- Base of a 20 kg benchtop vacuum station, carried by one person; the bench space is 500 wide, 450 deep. 1,500 a year.
- Positions (x, y) in mm from the front left corner.
- Vane pump: four rubber mounts at x 148 and 294, y 251 and 361, each with M4 screws 22 either side in x.
- Turbo pump: axis (280, 98), turned 15° clockwise; M5 screws from below at ±32, ±15. Its 30 mm oil cartridge comes out downward. It passes on 100 N from a chamber.
- Controller: M4 at x 20 and 195, y 36 and 125; relay M4 at (112 ± 23.8, 157); supply M3 from below at (118 ± 52.5, 78 ± 38.5); cover M4 from below at x 40.5 and 172.5, y 15.
- Earth stud M4 at (20, 152); cable clips M4 at (310, 179) and (103, 300); a cable tie at (362, 65).
- Rubber feet: 30 across, 18 high, M5.

Three machines need one stiff base that a person can lift. I fold it from laser-cut 2 mm DC01 steel and powder coat it. At 380 x 380 mm it leaves 120 mm of bench width and 70 mm of depth.

- **Stiffness:** skirts 27 mm deep run round the deck. A flat 2 mm plate held at its edges, with 100 N in the middle, sags 0.0116 × 100 × 380²/154,000 = 1.1 mm; this is to be tested.
- **Feet:** the front and rear skirts turn in by 32 mm, which gives the feet a flat seat 19 mm from each edge.
- **Grips:** each hand lifts 20 × 9.81/2 = 98 N. The side skirts are cut away over 154 mm and end in a curled hem 12 mm across, so no 2 mm edge presses on the fingers. The hem clears the bench by 28 mm.
- **Access:** a 34 mm hole passes the oil cartridge. Holes of 10 mm in the returns let tools reach the cover screws and the rear mounts' nuts.

CAD program (build123d, mm):

```python
"""Tray."""

from math import cos, radians, sin
from build123d import *

UP = (0, 0, 1)
CLEAR = {3: 3.4, 4: 4.5, 5: 5.5, 6: 6.6}
CLINCH_HOLE, RIVET_HOLE = 5.4, 7  # for M4 clinch nuts and M5 blind rivet nuts
TRAY, DECK, FOOT_H, TRAY_T, RETURN = 380, 45, 18, 2, 32
GRIP_Y, GRIP_L, GRIP_H, GRIP_R, GRIP_CURL = 214, 154, 10, 6, 160
FEET = [(x, y) for y in (19, TRAY - 19) for x in (19, TRAY - 19)]
TIE_SLOTS = [(359, 65), (365, 65)]
CLIPS = [((310, 168), 90), ((92, 300), 0)]  # cable axis, and the way to the screw
CLIP_ARM = 11
CLIP_SCREWS = [(x + CLIP_ARM * cos(radians(a)), y + CLIP_ARM * sin(radians(a))) for (x, y), a in CLIPS]
CASE_T = 1.5
FLOOR = DECK + CASE_T
SEAM = 0.3
COVER_X = (40.5, 172.5)
TOE_SCREW_Y = 15
CASE_SCREWS = [(x, y) for x in (20, 195) for y in (36, 125)]
SUPPLY_AT, RELAY_AT = (118, 78), (112, 157)
EARTHS = {"case": ((38, 165, FLOOR), CASE_T, 3), "tray": ((20, 152, DECK), TRAY_T, 1), "cover": ((22, 16, FLOOR), CASE_T, 1)}  # stud, its sheet, its lugs
SUPPLY_SCREWS = [(x, y) for x in (-52.5, 52.5) for y in (-38.5, 38.5)]
RELAY_SCREWS = [(-23.8, 0), (23.8, 0)]
DECK_NUTS = CASE_SCREWS + [(RELAY_AT[0] + x, RELAY_AT[1]) for x, _ in RELAY_SCREWS] + CLIP_SCREWS
TURBO = Pos(280, 98, DECK) * Rot(0, 0, -15)
TURBO_SCREWS = [(x, y) for x in (-32, 32) for y in (-15, 15)]
MOUNT_EAR = 22
MOUNTS = [(x, y) for x in (148, 294) for y in (251, 361)]
MOUNT_SCREWS = [(x + dx, y) for x, y in MOUNTS for dx in (-MOUNT_EAR, MOUNT_EAR)]


def at(frame, *point):
    return tuple((frame * Pos(*point)).position)


def moved(origin, points):
    return [(origin[0] + x, origin[1] + y) for x, y in points]


def rod(start, direction, d, length, mode=Mode.ADD):
    add(Solid.make_cylinder(d / 2, length, Plane(start, z_dir=direction)), mode=mode)


def block(low, high, mode=Mode.ADD):
    add(Solid.make_box(*(Vector(high) - Vector(low)), Plane(low)), mode=mode)


def drill(places, direction, d, depth):
    for place in places:
        rod(place, direction, d, depth, Mode.SUBTRACT)


def folded(points, t):
    """The section of a folded sheet, from its outer corners taken clockwise; the inside radius is one thickness."""
    with BuildSketch() as section:
        with BuildLine():
            FilletPolyline(*points, radius=2 * t)
            offset(amount=t, side=Side.RIGHT)
        make_face()
    return section.sketch


edge, root = 2 * TRAY_T, FOOT_H + GRIP_H + GRIP_R + 1
with BuildSketch() as hem:
    with BuildLine():
        curl = JernArc(Line((0, root), (0, root - 1)) @ 1, (0, -1), GRIP_R, GRIP_CURL)
        Line(curl @ 1, curl @ 1 + curl % 1)
        offset(amount=TRAY_T, side=Side.LEFT)
    make_face()
with BuildPart() as tray:
    with BuildSketch(Plane.YZ.offset(edge)):
        add(folded([(RETURN, FOOT_H), (0, FOOT_H), (0, DECK), (TRAY, DECK), (TRAY, FOOT_H), (TRAY - RETURN, FOOT_H)], TRAY_T))
    extrude(amount=TRAY - 2 * edge)
    with BuildSketch(Plane.XZ.offset(-edge)):
        add(folded([(0, FOOT_H), (0, DECK), (TRAY, DECK), (TRAY, FOOT_H)], TRAY_T))
    extrude(amount=2 * edge - TRAY)
    for x in (0, TRAY - TRAY_T):  # the side skirts close the corners
        block((x, 0, FOOT_H), (x + TRAY_T, TRAY, DECK - edge - SEAM))
        block((TRAY_T + 0.5, x, FOOT_H + edge + 1), (TRAY - TRAY_T - 0.5, x + TRAY_T, DECK - edge - SEAM))
    with BuildSketch(Plane.YZ):
        with Locations((GRIP_Y, FOOT_H)):
            RectangleRounded(GRIP_L, 2 * (root - FOOT_H), 1)
    extrude(amount=TRAY, mode=Mode.SUBTRACT)
    with BuildSketch(Plane.XZ.offset(TRAY_T - GRIP_Y - GRIP_L / 2)):  # the fingers lift by open hems, 12 across
        add([hem.sketch, Pos(TRAY, 0) * Rot(0, 180, 0) * hem.sketch])
    extrude(amount=GRIP_L - edge)
    with BuildSketch(Plane.XY.offset(DECK)):
        with Locations(*DECK_NUTS, *MOUNT_SCREWS):
            Circle(CLINCH_HOLE / 2)
        with Locations(*moved(SUPPLY_AT, SUPPLY_SCREWS)):
            Circle(CLEAR[3] / 2)
        with Locations(*[(x, TOE_SCREW_Y) for x in COVER_X]):
            Circle(CLEAR[4] / 2)
        with Locations(*[at(TURBO, *p)[:2] for p in TURBO_SCREWS]):
            Circle(CLEAR[5] / 2)
        with Locations(at(TURBO, 0, 0)[:2]):
            Circle(17)  # the oil cartridge comes out here
        with Locations(EARTHS["tray"][0][:2]):
            Circle(2)
        with Locations(*TIE_SLOTS):
            SlotOverall(9, 3, rotation=90)
    extrude(amount=-TRAY_T, mode=Mode.SUBTRACT)
    drill([(*p, FOOT_H) for p in FEET], UP, RIVET_HOLE, TRAY_T)
    drill([(*p, FOOT_H) for p in MOUNT_SCREWS + [(x, TOE_SCREW_Y) for x in COVER_X]], UP, 10, TRAY_T)  # tools reach through the returns

result = tray.part
```
